- Joins a drone motor's bell and propeller to its bearings.
- Datum: the motor's mounting face; heights upward.
- Two bearings, 4 mm bore, at 2 to 6 and 10 to 14. Their inner rings are 5.6 mm across. The shaft must push in and draw out by hand tools.
- Below the lower bearing: an O-ring squeezed to 0.8 mm, a washer and an M2.5 x 4 screw.
- Aluminium bell, pressed on for good: 5.5 mm bore from 16.5 to 20.
- Propeller hub on the bell: 5.05 mm bore, 7.5 high. An M5 lock nut, 7 high, clamps it.
- 22 N upward, 0.33 N m peak, 22,000 rpm; blade strikes in crashes.
- Outdoors, damp grass.
- 1,200 a year.

Thrust hardly loads the shaft: 22 N on the 7.7 mm² around the end thread is 3 MPa. Blade strikes are what bend it, and damp would rust it, so I use 420 stainless, turned, then hardened and tempered. The journal and bell seat are ground in one holding, so that they run true to each other.

The journal is 4 mm and ends at 1.2, where the washer closes the O-ring to 0.8 mm. A 5.4 mm shoulder rests on the upper bearing's inner ring and stays off its shield. Above it a 7 mm collar stops the bell; without it, the propeller nut would draw the shaft up through the press fit. The seat is 5.53 mm for a 0.03 mm press. The M5 end reaches 35.5, 1 mm past the nut, and its thread starts 1.5 mm below the nut's face, so the nut can always clamp.

CAD program (build123d, mm):

```python
"""Motor shaft. Stainless steel, hardened and tempered tough; journal and bell seat are ground."""

from math import radians, tan
from build123d import *

MOTOR_H = 20
BEARING_ID = 4
BEARING_Z = (2, 10)
STATOR_H = 6.5
STATOR_Z = 7.5
TUBE_TOP = STATOR_Z + STATOR_H
BELL_CEILING = 16.5
SEAT_D, SEAT_PRESS, COLLAR_D, SHOULDER_D, SHOULDER_H = 5.5, 0.03, 7, 5.4, 0.5
SHAFT_D = 5
SHAFT_TOP = 35.5
ORING_GAP = 0.8
SHAFT_FOOT = BEARING_Z[0] - ORING_GAP
RUNOUT_W, RUNOUT_DEPTH = 0.8, 0.1  # for the grinding wheel
END_THREAD, END_DRILLED, TIP_HOLE_D, TIP_HOLE = 5, 6.5, 2, 3


def outline(corners, plane=Plane.XY):
    """A face from corners (u, v) or (u, v, radius)."""
    with BuildSketch(plane) as sketch:
        Polygon(*[c[:2] for c in corners], align=None)
        for u, v, radius in (c for c in corners if len(c) == 3):
            fillet(sketch.vertices().sort_by_distance((u, v, 0))[0], radius)
    return sketch.sketch


def turning(corners):
    """The half section (radius, z) of a round piece."""
    return outline(corners, Plane.XZ)


def point_angle(d):
    """Depth of a 118 degree drill point."""
    return d / 2 / tan(radians(59))


z0, journal, seat, r = SHAFT_FOOT, BEARING_ID / 2, (SEAT_D + SEAT_PRESS) / 2, SHAFT_D / 2
runout = lambda radius, z, way: [(radius - RUNOUT_DEPTH, z), (radius - RUNOUT_DEPTH, z + way * RUNOUT_W), (radius, z + way * RUNOUT_W)][::way]
with BuildPart() as shaft:
    revolve(turning([
        (0, z0 + END_DRILLED + point_angle(2.05)), (1.025, z0 + END_DRILLED), (1.025, z0 + END_THREAD), (1.25, z0 + END_THREAD), (1.25, z0),
        (journal - 0.2, z0), (journal, z0 + 0.2), *runout(journal, TUBE_TOP, -1), (SHOULDER_D / 2, TUBE_TOP), (SHOULDER_D / 2, TUBE_TOP + SHOULDER_H),
        (COLLAR_D / 2, TUBE_TOP + SHOULDER_H), (COLLAR_D / 2, BELL_CEILING), *runout(seat, BELL_CEILING, 1), (seat, MOTOR_H - 0.6), (r, MOTOR_H - 0.1),
        (r, SHAFT_TOP - 0.5), (r - 0.5, SHAFT_TOP), (TIP_HOLE_D / 2, SHAFT_TOP), (TIP_HOLE_D / 2, SHAFT_TOP - TIP_HOLE),
        (0, SHAFT_TOP - TIP_HOLE - point_angle(TIP_HOLE_D))]), Axis.Z)

result = shaft.part
```
